The motor of a robot joint 100 mm across needs a wall that holds it and leads up to 100 W to the rear. All levels count forward from the rear seam, on one axis. The stator, 90 mm across and 12 long, starts at 2.8 and reacts 7.2 N m at peak. A rotor bearing, 37 mm across and 4 wide, starts at 4.2 with a 1 mm preload washer behind it; round it turns a magnet ring with a 64 mm bore. A partition 91.59 mm across lands at 15.3. The gear housing lands at 23 and is drawn down by six M2 screws on a 95 mm circle. At the rear a cover with a 90.6 mm bore closes the seam, and a circuit board 88 mm across lies with its front face at −1.4; the motor's pins plug into it, its connector runs up the wall. The stator's coils, up to 87.2 mm across, stand out 2.3 at each end, and a 0.3 mm steel shield lies behind them. Behind the bearing an encoder disc on its carrier, 55 mm across, turns up to level 2.1. The 95 mm circle also takes four M2 screws for the cover, four M2.5 screws that pass through the cover and draw the joint onto a cooling plate, and one 2 mm dowel at each seam. Four M2 screws on a 59.5 mm circle hold the board. Outside, a round wire groove runs forward from 12, and a lug 7 mm across, on one M2 screw, overhangs its foot. Yearly need: 1,000.

Heat and mass both point to aluminium, and round seats on one axis point to turning; I use 6061. Bearing, stator and partition seats all open to the front, so one chucking can cut them true to each other.

The bearing sits in a dome 63.2 mm across, which reaches into the magnet ring with 0.4 mm all round. That costs less length than a bearing behind the magnets. The stator is bonded in a 90.04 mm bore against a shoulder. Over 90 × 12 mm the bond sees only about 0.05 MPa at the peak.

The wall round the stator is 5 mm thick, and a 2.2 mm screw hole on the 95 mm circle leaves 1.4 mm on each side. Behind the coils the bulkhead is relieved to 1 mm, so that it stays 0.3 mm off the board. Milling adds the screw holes, the window for the motor's pins and the way for the connector.

The model, in build123d:

```python
"""Motor housing. z counts forward from the joint's rear face, so the rear seam lies at z = 6."""

import math
from build123d import *

BREAK = 0.15  # broken edge at a seam
EDGE = 0.2
LEAD = 0.3  # lead-in chamfer
WIDE_PILOT = 0.06  # play of the housing's spigot in the rear cover, which carries no bearing
BOND = 0.04  # play of a bonded seat
PITCH = {2: 0.4, 2.5: 0.45, 3: 0.5, 4: 0.7}  # ISO metric coarse
CLEARANCE = {2: 2.2, 2.5: 2.7, 3: 3.2}  # ISO 273 fine
DRILL_POINT = 118
DRILL_OVERRUN = 0.8  # a drill goes so far past its tap or reamer
REAM_STOCK = 0.1
BODY_D = 100
REAR_SEAM_Z = 6
MID_SEAM_Z = 29
WALL_PCD = 95  # screws and dowels in the wall
GROOVE_AT, GROOVE_D, GROOVE_DEPTH = -142, 6.35, 1.6  # a round wire groove
GROOVE_FOOT_Z = 18
MARK_AT = -55
MARK_DEPTH = 0.2
SLOT_AT, SLOT_W, SLOT_H, SLOT_R, SLOT_FLOOR = -45, 9, 4.5, 1.7, 47.3  # pry slot for the rear cover
WINDOW_AT = -34.5
LUG_AT = -148
LUG_Z = 19.5
LUG_SEAT = 48.5
LUG_SEAT_D = 7.2
M2_CBORE_D = 4
DOWEL_D = 2
DOWEL_HOLE = 3.3
STATOR_D = 90
STACK_Z = 8.8
ROTOR_BEARING_D = 37
SLIM_W = 4
REAR_BEARING_Z = 10.2
DOME_Z = REAR_BEARING_Z + SLIM_W
WAVE_H = 1
COVER_PILOT_D, GEAR_PILOT_D = 90.6, 91.6
BOARD_SEAT_Z, BULKHEAD_Z, BULKHEAD_TOP_Z = 4.6, 4.9, 5.9
COIL_ROOM_D, DOME_D, BEARING_LIP_D = 88.4, 63.2, 33.8
DISC_ROOM_D, DISC_ROOM_Z = 55.8, 8.5
RELIEF_BORE, RELIEF_D = 65, 87  # keeps the bulkhead off the board
TIE_AT = [55 + 60 * k for k in range(6)]
TIE_CBORE_H = 2.1
SEAM_DOWEL_AT, COVER_DOWEL_AT = [25], [-60]  # at each seam the pilot centres and one dowel clocks, so it closes one way only; the cover's stands beside the pry slot
COVER_SCREW_AT = [10 + 90 * k for k in range(4)]
COVER_THREAD = 5
COOLER_AT, COOLER_THREAD = [70 + 90 * k for k in range(4)], 5  # M2.5, through the cover: they draw the rear face onto the link's cheek or a cooling plate
PARTITION_Z = 21.3
SUPPLY_AT = WINDOW_AT  # the board's x axis
PHASES_AT = SUPPLY_AT + 90
BOARD_PCD = 59.5
BOARD_HOLE_AT = [30, 150, 210, 330]
BOARD_THREAD = 4.6
BOARD_SCREW_AT = [SUPPLY_AT + a for a in BOARD_HOLE_AT]
BAY_W, BAY_END = 8, 13  # shallow bays leave a pad at each of the board's screws
BAYS = [(a + BAY_END, a + (b - a) % 360 - BAY_END) for a, b in zip(BOARD_SCREW_AT, BOARD_SCREW_AT[1:] + BOARD_SCREW_AT[:1])]
MOTOR_PIN_PCD = 80.4
SENSOR_PIN_AT = [-17.5, 17.5]
LEAD_WINDOW_W = 6.4
LEAD_WINDOW_SPAN = [PHASES_AT + a for a in SENSOR_PIN_AT]
WAY_W, WAY_PCD, WAY_SPAN = 2.4, 95.4, (WINDOW_AT - 2.3, WINDOW_AT + 2.3)


def spaced(pcd, angles, z=0, under=False):
    """Places on a pitch circle; under: on a face that looks to the rear."""
    return [Rot(0, 0, a) * Pos(pcd / 2, 0, z) * Rot(180 * under, 0, 0) for a in angles]


def side(angle, radius, z):
    """A plane that looks outward: x runs round the body, y along the axis."""
    out = Vector(1, 0, 0).rotate(Axis.Z, angle)
    return Plane(out * radius + Vector(0, 0, z), x_dir=out.rotate(Axis.Z, 90), z_dir=out)


def mark_foot(angle):
    return Vector(BODY_D / 2, 0, 0).rotate(Axis.Z, angle)


def corners(outline):
    """The (radius, z) points of an outline of (diameter, z) or (diameter, z, chamfer)."""
    plain, points = [Vector(p[0] / 2, p[1]) for p in outline], []
    for k, p in enumerate(outline):
        here, beside = plain[k], (plain[k - 1], plain[(k + 1) % len(plain)])
        points += [here + (q - here).normalized() * p[2] for q in beside] if len(p) > 2 else [here]
    return [(round(p.X, 4), round(p.Y, 4)) for p in points]


def half_section(outline):
    with BuildSketch(Plane.XZ) as sketch:
        with BuildLine():
            Polyline(corners(outline), close=True)
        make_face()
    return sketch.sketch


def ring_outline(bore, d, z0, z1, inside=None, outside=None):
    i, o = (inside,) if inside else (), (outside,) if outside else ()
    return [(bore, z0, *i), (d, z0, *o), (d, z1, *o), (bore, z1, *i)]


def arc_slot(pcd, span, width, z):
    with BuildSketch(Plane.XY.offset(z)) as sketch:
        with BuildLine(mode=Mode.PRIVATE) as middle:
            CenterArc((0, 0), pcd / 2, span[0], span[1] - span[0])
        SlotArc(middle.wire(), width)
    return sketch.sketch


def side_pocket(plane, width, height, radius):
    """A pocket that stands on the plane's x axis and is open there."""
    with BuildSketch(plane) as sketch:
        Rectangle(width, height, align=(Align.CENTER, Align.MIN))
        fillet(sketch.vertices().group_by(Axis.Y)[-1], radius)
    return sketch.sketch


def mark_vee(angle, toward, z):
    """The section of a scribed line whose point came from the direction toward."""
    with BuildSketch(Plane.XY.offset(z)) as sketch:
        with Locations(Pos(mark_foot(angle)) * Rot(0, 0, toward)):
            Polygon((-MARK_DEPTH, 0), (1 - MARK_DEPTH, -1), (1 - MARK_DEPTH, 1), align=None)
    return sketch.sketch


UP = (Align.CENTER, Align.CENTER, Align.MIN)


def point_length(d):
    return d / 2 / math.tan(math.radians(DRILL_POINT / 2))


def cut_hole(profile):
    """profile: (diameter, depth) from the mouth inward."""
    add(revolve(half_section([(0, 0), *((d, -h) for d, h in profile), *([(0, -profile[-1][1])] if profile[-1][0] else [])]), Axis.Z, mode=Mode.PRIVATE), mode=Mode.SUBTRACT)


def mouth_of(d, chamfer):
    return [(d + 2 * chamfer, 0), (d, chamfer)] if chamfer else [(d, 0)]


def through_hole(d, depth, chamfer=0):
    cut_hole([*mouth_of(d, chamfer), (d, depth)])


def blind_hole(d, depth, drill, chamfer=0, flat=False):
    """Tapped or reamed to depth, with the drill's run-out under it."""
    end = depth + DRILL_OVERRUN
    cut_hole([*mouth_of(d, chamfer), (d, depth), (drill, depth), (drill, end), *([] if flat else [(0, end + point_length(drill))])])


def tapped_hole(d, depth, chamfer=0, flat=False):
    blind_hole(d, depth, d - PITCH[d], chamfer, flat)


def dowel_hole(d, depth, chamfer=EDGE, flat=False, play=0):
    blind_hole(d + play, depth, d - REAM_STOCK, chamfer, flat)


def counterbored_hole(screw, d, head, depth, chamfer=0):
    cut_hole([*mouth_of(d, chamfer), (d, head), (CLEARANCE[screw], head), (CLEARANCE[screw], depth)])


def flute_centre(d):
    return BODY_D / 2 - GROOVE_DEPTH + d / 2


def flute(angle, d, z0, z1, round_foot=False):
    """An upright round groove in the outside."""
    with Locations(*spaced(2 * flute_centre(d), [angle], z0 + d / 2 * round_foot)):
        Cylinder(d / 2, z1 - z0 - d / 2 * round_foot, align=UP, mode=Mode.SUBTRACT)
        if round_foot:
            Sphere(d / 2, mode=Mode.SUBTRACT)


MOTOR_HOUSING = [
    (DISC_ROOM_D, BOARD_SEAT_Z), (COVER_PILOT_D - WIDE_PILOT, BOARD_SEAT_Z, LEAD), (COVER_PILOT_D - WIDE_PILOT, REAR_SEAM_Z), (BODY_D, REAR_SEAM_Z, BREAK), (BODY_D, MID_SEAM_Z, BREAK),
    (GEAR_PILOT_D, MID_SEAM_Z, LEAD), (GEAR_PILOT_D, PARTITION_Z), (STATOR_D + BOND, PARTITION_Z, EDGE), (STATOR_D + BOND, STACK_Z),  # partition's and stator's seats
    (COIL_ROOM_D, STACK_Z), (COIL_ROOM_D, BULKHEAD_TOP_Z), (DOME_D, BULKHEAD_TOP_Z), (DOME_D, DOME_Z),  # room for the coils
    (ROTOR_BEARING_D, DOME_Z, LEAD), (ROTOR_BEARING_D, REAR_BEARING_Z - WAVE_H), (BEARING_LIP_D, REAR_BEARING_Z - WAVE_H), (BEARING_LIP_D, DISC_ROOM_Z), (DISC_ROOM_D, DISC_ROOM_Z),
]

with BuildPart() as housing:
    revolve(half_section(MOTOR_HOUSING), Axis.Z)
    revolve(half_section(ring_outline(RELIEF_BORE, RELIEF_D, BOARD_SEAT_Z, BULKHEAD_Z)), Axis.Z, mode=Mode.SUBTRACT)
    for span in BAYS:
        extrude(arc_slot(BOARD_PCD, span, BAY_W, BOARD_SEAT_Z), BULKHEAD_Z - BOARD_SEAT_Z, dir=(0, 0, 1), mode=Mode.SUBTRACT)
    extrude(arc_slot(WAY_PCD, WAY_SPAN, WAY_W, REAR_SEAM_Z), MID_SEAM_Z - REAR_SEAM_Z, dir=(0, 0, 1), mode=Mode.SUBTRACT)
    extrude(arc_slot(MOTOR_PIN_PCD, LEAD_WINDOW_SPAN, LEAD_WINDOW_W, BOARD_SEAT_Z), BULKHEAD_TOP_Z - BOARD_SEAT_Z, dir=(0, 0, 1), mode=Mode.SUBTRACT)
    with Locations(*spaced(WALL_PCD, TIE_AT, REAR_SEAM_Z, under=True)):
        counterbored_hole(2, M2_CBORE_D, TIE_CBORE_H, MID_SEAM_Z - REAR_SEAM_Z)
    with Locations(*spaced(WALL_PCD, COVER_SCREW_AT, REAR_SEAM_Z, under=True)):
        tapped_hole(2, COVER_THREAD)
    with Locations(*spaced(WALL_PCD, COOLER_AT, REAR_SEAM_Z, under=True)):
        tapped_hole(2.5, COOLER_THREAD)
    with Locations(*spaced(BOARD_PCD, BOARD_SCREW_AT, BOARD_SEAT_Z, under=True)):
        tapped_hole(2, BOARD_THREAD, EDGE)
    with Locations(*spaced(WALL_PCD, COVER_DOWEL_AT, REAR_SEAM_Z, under=True)):
        dowel_hole(DOWEL_D, DOWEL_HOLE, 0)
    with Locations(*spaced(WALL_PCD, SEAM_DOWEL_AT, MID_SEAM_Z)):
        dowel_hole(DOWEL_D, DOWEL_HOLE)
    flute(GROOVE_AT, GROOVE_D, GROOVE_FOOT_Z, MID_SEAM_Z, round_foot=True)
    extrude(side_pocket(side(SLOT_AT, SLOT_FLOOR, REAR_SEAM_Z), SLOT_W, SLOT_H, SLOT_R), BODY_D / 2 - SLOT_FLOOR, mode=Mode.SUBTRACT)
    extrude(mark_vee(MARK_AT, SLOT_AT, REAR_SEAM_Z), MID_SEAM_Z - REAR_SEAM_Z, dir=(0, 0, 1), mode=Mode.SUBTRACT)
    with Locations(side(LUG_AT, LUG_SEAT, LUG_Z)):
        Cylinder(LUG_SEAT_D / 2, BODY_D / 2 - LUG_SEAT + EDGE, align=UP, mode=Mode.SUBTRACT)
        through_hole(2, LUG_SEAT - STATOR_D / 2 + LEAD)

result = housing.part
```
